We need a soft stop for the retracting piston of an air clamp, 3,000 pieces a year.

It sits in a round pocket in an aluminium end plate. From the pocket's floor, the bore is 23.6 mm for 1.5 mm, then 23 mm for 1 mm up to the plate's face. The piston must come to rest 4 mm above the floor. Its face is flat, with a 10 mm threaded hole in the middle and two 4 mm spanner holes opposite each other on a 24 mm circle.

When there is no workpiece, the piston arrives at up to 200 mm/s and then pushes with 1,050 N. The stop sees compressed air, a little grease and 5 to 60 degrees C. It must not creep out of the pocket.

A plain disc does this job, so it can be die cut from urethane rubber sheet with no mould. The sheet is 4 mm thick, which sets the piston's rest position directly. The disc stands 1.5 mm proud of the plate, and that is the travel it has before metal meets metal.

The diameter is 24 mm, 1 mm over the pocket's mouth. The disc is squeezed in and spreads into the wider part below, which holds it without glue.

I leave the middle solid. Around the piston's threaded hole and the two spanner holes, which the disc's rim half covers, about 350 mm² still bears, so 1,050 N gives 3 MPa.

The model, in CadQuery:

```python
"""Head bumper."""

import cadquery as cq

HEAD_BUMPER_D = 24
HEAD_BUMPER_THICK = 4

bumper = cq.Workplane("XY").circle(HEAD_BUMPER_D / 2).extrude(HEAD_BUMPER_THICK)

result = bumper
```
